Our toy panda needs a black nose on its white ABS face. Datum: the face's midline x = 0, z from the head's underside, y negative forwards.

The nose sits in a shallow recess with a flat floor at y −22.6. Round it the face's skin is at about y −23.4. The recess is cut 0.15 mm larger than your outline, which should be a soft triangle, wide at the top, between z 8 and 13.5 and at most 8 mm wide. The mouth begins just below. Behind the floor there is a boss 4.2 mm across and 3.2 mm deep, centred at x 0, z 11.4, which may be drilled for you.

It is the foremost point of the head, so it takes the knocks when the toy falls, and children will pick at it with their nails. It must always sit upright. Yearly need: 100,000.

A separate black ABS moulding gives a clean edge against white that paint would not keep on a part that is knocked and picked at. ABS also bonds well to the ABS face.

The outline is about 7.4 mm wide and 5 mm high. The flanks stay almost straight for the first 0.8 mm, the part inside the recess, so the gap round it is even and a nail finds no edge. Above that the nose rounds off to a dome 2.7 mm high, which gives fingers nothing to grip.

A peg on the back, 2 mm across and 2 mm long, enters a hole in the boss. It places the nose while the glue sets and adds bonded area; the recess's outline keeps it upright. The peg's tip is chamfered by 0.3 mm to find the hole.

The piece is small enough to be moulded solid, in a simple tool parted on the flat back.

CAD program (FreeCAD, mm):

```python
"""Nose."""

import FreeCAD as App
import Part
from FreeCAD import Vector

LEAD = 0.3  # lead-in chamfers
NOSE = ((0, 13.2), (2.2, 13), (3.7, 11.8), (2.3, 9.3), (0, 8.2))
NOSE_Z, NOSE_SEAT, NOSE_TIP, NOSE_PEG, NOSE_PEG_Z = 11, -22.6, -25.3, 2, 11.4


def whole(half):
    """A symmetric line from its half, which ends on x = 0."""
    return [*half, *((-x, z) for x, z in half[-2::-1])]


def closed(half):
    """A symmetric outline from its half, which starts and ends on x = 0."""
    return whole(half)[:-1]


def loop(points):
    """Points of the smooth closed outline through points."""
    curve = Part.BSplineCurve()
    curve.interpolate([Vector(x, 0, z) for x, z in [*points * 3, points[0]]])  # of three laps, the middle one closes evenly
    length, out = curve.length(), []
    count = max(24, 3 * len(points))
    for k in range(count):
        t = (1 + k / count) / 3
        at = curve.value(curve.parameterAtDistance(t * length, curve.FirstParameter))
        out.append((at.x, at.z))
    return out


def ring(points):
    curve = Part.BSplineCurve()
    curve.interpolate(Points=points, PeriodicFlag=True, Parameters=[float(i) for i in range(len(points) + 1)])
    return Part.Wire([curve.toShape()])


height = NOSE_SEAT - NOSE_TIP
outline = loop(closed(NOSE))
sections = []
for size, level in ((1, 0), (0.98, 0.3), (0.9, 0.58), (0.72, 0.82), (0.45, 0.95), (0.15, 1)):
    y = NOSE_SEAT - level * height
    sections.append(ring([Vector(size * x, y, NOSE_Z + size * (z - NOSE_Z)) for x, z in outline]))
nose = Part.makeLoft(sections, True, False, False, 8)

r = NOSE_PEG / 2
rear = Vector(0, 1, 0)
peg = Part.makeCylinder(r, 2.2, Vector(0, NOSE_SEAT - 0.5, NOSE_PEG_Z), rear)
lead = Part.makeCone(r, r - LEAD, 0.3, Vector(0, NOSE_SEAT + 1.7, NOSE_PEG_Z), rear)

result = nose.fuse(peg.fuse(lead)).removeSplitter()
Part.show(result)
```
